The low gear of a model truck's gearbox is a planetary stage with three planets, and I need the planet: 600 a year.

The ring gear is steel and stands still. It has 60 teeth of module 0.5 with a 20° pressure angle. The sun is steel too and has 30. The planets sit on hardened pins, 3 mm thick, on a circle of 22.5 mm. Between the carrier's plate and the next stage's plate there are 5.4 mm.

At full speed a planet turns 3,200 times a minute on its pin. It pushes the pin with 19 N for long spells and with 85 N when the motor stalls. The case is closed and greased.

The tooth count follows from the others: (60 − 30) / 2 = 15. What remains open is the width, the bearing and the metal.

I make the planet 5 mm wide, which leaves 0.2 mm on each side in the gap. At a stall each mesh carries half of 85 N. The tooth root then sees about 43 / (5 × 0.5 × 0.29) = 59 MPa, so there is no need for hardened steel.

That allows brass, which runs well against both the steel gears and the hardened pin. The bore is 3.03 mm and turns straight on the pin, without a bush. The steady pressure there is 19 / (3 × 5) = 1.3 MPa at 0.5 m/s, which grease can deal with. A bush would also eat into the 1.6 mm of metal between bore and tooth root.

Blanks are turned and bored, then hobbed. The teeth are cut 0.05 mm thin for backlash.

CAD program (FreeCAD, mm):

```python
"""Second planet."""

import FreeCAD as App
import Part
from FreeCAD import Vector
from math import acos, cos, degrees, pi, radians, sin, tan

PLANET_MODULE = 0.5
PLANET_TEETH = (24, 15)
SIDES = (-1, 1)


def polar(r, angle):
    return Vector(r * cos(radians(angle)), r * sin(radians(angle)), 0)


def face_of(runs):
    """The face inside lines (two points) and arcs (three)."""
    edges = [(Part.LineSegment if len(run) == 2 else Part.Arc)(*run).toShape() for run in runs]
    return Part.Face(Part.Wire(edges))


def flank(teeth, module, pressure, backlash, radii):
    """Half the angle that an involute tooth takes up at each radius."""
    involute = lambda a: tan(a) - a
    base = teeth * module / 2 * cos(radians(pressure))
    at_base = (pi / 2 - backlash / module) / teeth + involute(radians(pressure))
    return [degrees(at_base - involute(acos(min(base / r, 1)))) for r in radii]


def toothed(teeth, side):
    """A face with that many teeth; side is one flank, (radius, half angle) from the root to the tip."""
    runs = []
    for k in range(teeth):
        middle = 360 * k / teeth
        up, down = ([polar(r, middle + s * a) for r, a in side] for s in SIDES)
        following = polar(side[0][0], middle + 360 / teeth - side[0][1])
        runs += [up[:2], up[1:], [up[-1], down[-1]], down[:0:-1], [down[1], down[0]], [down[0], following]]
    return face_of(runs)


BACKLASH = 0.1  # of a module, off each tooth


def spur_side(teeth, module):
    """The flank of a 20 degree spur tooth."""
    r = teeth * module / 2
    root, tip = r - 1.25 * module, r + module
    base = r * cos(radians(20))
    radii = [root, base, r, tip]
    return list(zip(radii, flank(teeth, module, 20, BACKLASH * module, radii)))


def spur(teeth, module):
    return toothed(teeth, spur_side(teeth, module))


PLANET_W = 5
teeth = PLANET_TEETH[1]
width = PLANET_W
bore = Part.makeCylinder(3.03 / 2, width)

part = spur(teeth, PLANET_MODULE).extrude(Vector(0, 0, width))
result = part.cut(bore)
Part.show(result)
```
